Leads in six positions run along the flat inside walls of a drone's fuselage, some on one side and some on the other, in the 14 mm between wall and a battery that is lifted out past them; one part for both sides keeps them off the battery. The lead centres lie 6 mm from the wall, at 0, 8, 18, 27, 34 and 40.5 mm above the lowest, and the leads are 3, 6, 6, 3, 4 and 2 mm thick in that order. The roof is 8.5 mm above the highest lead. Plugs and lugs are already on the leads, so they cannot be threaded through endways. Rotors shake the wall at 40 to 67 Hz, the air is at -25 to 38 °C, and 1,600 are needed a year.

The leads must go in sideways and stay in, so each gets a round pocket with a narrower mouth towards the battery. The pocket is 0.6 mm wider than its lead. The mouth is three quarters of the lead's diameter, 4.5 mm for the 6 mm leads, so the soft jacket squeezes through and cannot shake out.

The comb is 12 mm deep, which leaves 2 mm to the battery. It is 50 mm tall and 5 mm thick, with 2.7 mm of material behind the largest pockets and at least 2.9 mm between neighbours. Its plain back is bonded to the wall, so the fuselage needs no holes.

It is printed in ASA, lying flat. The layers then follow the outline, and a lip that is pushed aside does not bend across a layer joint. Printing also avoids a mould for such a small piece.

The part in OpenSCAD (millimetres):

```openscad
// Cable comb.
//
// Its own x points from the wall to the pack, y up from the comb's lower edge,
// 5 below the lowest lead; each lead is pushed in through a narrow throat.
//
// COMB_FROM, COMB_TO and the last figures in LEADS are heights above the ground
// under the standing drone; CHANNEL is the leads' distance from the fuselage's middle.

$fn = 96;

HULL_W = 144;
HULL_WALL = 2;
ROOM_W = HULL_W - 2 * HULL_WALL;
COMB_T = 5;
COMB_W = 12;
COMB_FROM = 452;
COMB_TO = 502;
CHANNEL = 64;
LEADS = [
    ["low", 3, 457],
    ["minus", 6, 465],
    ["plus", 6, 475],
    ["light", 3, 484],
    ["signal", 4, 491],
    ["radio", 2, 497.5]
];

module lead_cutout(diameter) {
    circle(d = diameter + 0.6);
    translate([0, -0.75 * diameter / 2])
        square([COMB_W, 0.75 * diameter]);
}

module cable_comb() {
    linear_extrude(height = COMB_T, center = true)
        difference() {
            square([COMB_W, COMB_TO - COMB_FROM]);
            for (lead = LEADS)
                translate([ROOM_W / 2 - CHANNEL, lead[2] - COMB_FROM])
                    lead_cutout(lead[1]);
        }
}

cable_comb();
```
